- A roof over the safety scanner at the nose of an automatic truck; it also carries an obstacle camera.
- Datum: centre line, floor level, X 0 at the nose's front face.
- Fixing: two M6 threads in the nose at y ±45, z 234. The nose plate's edge is at z 246 there.
- Scanner: window 70 across, centred at X 53, top at z 137. It looks out level at z 122 over 180 degrees, and nothing may cross that plane.
- Camera: 96 × 70 × 14, facing forward and up, 57 degrees above level. Two M4 screws 50 apart across the truck hold it from below. Its lead leaves 36 behind its middle with a 15 plug.
- The bumper's steel band begins at X 191.
- A boot may press on the front edge with 300 N.
- 150 a year.

The camera's direction sets the slope: a plate falling forward at 33° faces 57° above level. One bend then joins it to an upright flange for the two screws, so the visor is one piece of 4 mm S235, laser-cut, bent and powder-coated.

The plate leaves the nose at z 218 and ends at X 129. Its underside there is at about z 133, which is 11 mm above the scanner's plane. It clears the scanner's window by about 20 mm.

The neck is 140 wide. A boot's 300 N at the tip bends it with 37.5 N·m, and 140 × 4 mm takes that at 100 MPa. Beyond the neck the roof widens to 440, with a blunt, rounded point.

The camera's screws pass 4.5 holes, and a 16 mm hole lets its plug through, so it can be changed without cutting the lead.

CAD program (build123d, mm):

```python
"""Visor. Drawn in the truck's coordinates: the nose's front face, X 0 in the brief, is at x = 899; z = 0 is the floor."""

import math
from build123d import *

FORE, AFT, FAR, NEAR, UP, DOWN = (Vector(v) for v in ((1, 0, 0), (-1, 0, 0), (0, 1, 0), (0, -1, 0), (0, 0, 1), (0, 0, -1)))
SIDES = (-1, 1)
SKIRT_NOSE = 895
PLUG_WAY_D = 16  # an M12 plug passes
SKIN_T = 4
SHIELD_DIP = (190, 246)
VISOR_Z, VISOR_ANGLE, VISOR_NECK, VISOR_HALF, VISOR_X, VISOR_HOLES = 218, 33, 70, 220, (942, 1005, 1028), [(s * 45, 234) for s in SIDES]
CAMERA_ALONG = 95
CAMERA_PITCH = 50
CAMERA_LEAD = 36
CLEAR = {3: 3.4, 4: 4.5, 5: 5.5, 6: 6.6, 8: 9, 10: 11, 12: 13.5, 16: 17.5}


def along(y):
    """Sketch in (x, z)."""
    return Plane((0, y, 0), x_dir=FORE, z_dir=NEAR)


def facing(point, way):
    """A place whose z points along way; its x runs along the truck, or across it if way does."""
    way = Vector(way).normalized()
    lead = FAR if abs(way.X) > 0.7 else FORE
    return Plane(point, x_dir=lead - way * lead.dot(way), z_dir=way).location


def at_x(x, points):
    return [(x, y, z) for y, z in points]


def outline(plane, points):
    """A closed sketch through (u, v), or (u, v, radius) at a round corner."""
    with BuildSketch(plane) as sketch:
        Polygon(*[p[:2] for p in points], align=None)
        for p in points:
            if len(p) > 2 and p[2]:
                fillet(sketch.vertices().sort_by_distance((p[0], p[1], 0))[0], p[2])
    return sketch.sketch


def shifted(points, by):
    """An open line of points, moved to its left."""
    points = [Vector(p) for p in points]
    lefts = [UP.cross(b - a).normalized() for a, b in zip(points, points[1:])]
    moves = [lefts[0], *((a + b) / (1 + a.dot(b)) for a, b in zip(lefts, lefts[1:])), lefts[-1]]
    return [((p + m * by).X, (p + m * by).Y) for p, m in zip(points, moves)]


def folded(plane, points, t, r):
    """The section of a bent sheet that lies left of the points, with inside radius r."""
    turns = [0, *(math.copysign(1, (Vector(b) - Vector(a)).cross(Vector(c) - Vector(b)).Z) for a, b, c in zip(points, points[1:], points[2:])), 0]
    right = [(*p, {0: 0, 1: r + t, -1: r}[k]) for p, k in zip(points, turns)]
    left = [(*p, {0: 0, 1: r, -1: r + t}[k]) for p, k in zip(shifted(points, t), turns)]
    return outline(plane, right + left[::-1])


def bosses(d, places, way, length, mode=Mode.ADD):
    with Locations(*[facing(p, way) for p in places]):
        Cylinder(d / 2, length, align=(Align.CENTER, Align.CENTER, Align.MIN), mode=mode)


def holes(d, places, way, depth):
    bosses(d, places, way, depth, Mode.SUBTRACT)


VISOR_PLANE = Plane((SKIRT_NOSE + 2 * SKIN_T, 0, VISOR_Z), x_dir=Vector(1, 0, -math.tan(math.radians(VISOR_ANGLE))),
                    z_dir=Vector(math.tan(math.radians(VISOR_ANGLE)), 0, 1))

root = VISOR_PLANE.origin.X
rear, side, tip = ((x - root) / math.cos(math.radians(VISOR_ANGLE)) for x in VISOR_X)
end = VISOR_PLANE.from_local_coords((rear, 0, 0))
half = [(rear, VISOR_HALF, 5), (side, VISOR_HALF, 10), (tip, VISOR_NECK, 60)]
with BuildPart() as p:
    extrude(folded(along(-VISOR_NECK), [(end.X, end.Z), (root, VISOR_Z), (root, SHIELD_DIP[1])], SKIN_T, SKIN_T), 2 * VISOR_NECK, dir=FAR)
    extrude(outline(VISOR_PLANE, half + [(u, -v, r) for u, v, r in half[::-1]]), SKIN_T, dir=-VISOR_PLANE.z_dir)
    holes(CLEAR[6], at_x(root, VISOR_HOLES), AFT, SKIN_T)
    holes(CLEAR[4], [VISOR_PLANE.from_local_coords((CAMERA_ALONG, s * CAMERA_PITCH / 2, 0)) for s in SIDES], -VISOR_PLANE.z_dir, SKIN_T)
    holes(PLUG_WAY_D, [VISOR_PLANE.from_local_coords((CAMERA_ALONG - CAMERA_LEAD, 0, 0))], -VISOR_PLANE.z_dir, SKIN_T)

result = p.part
```
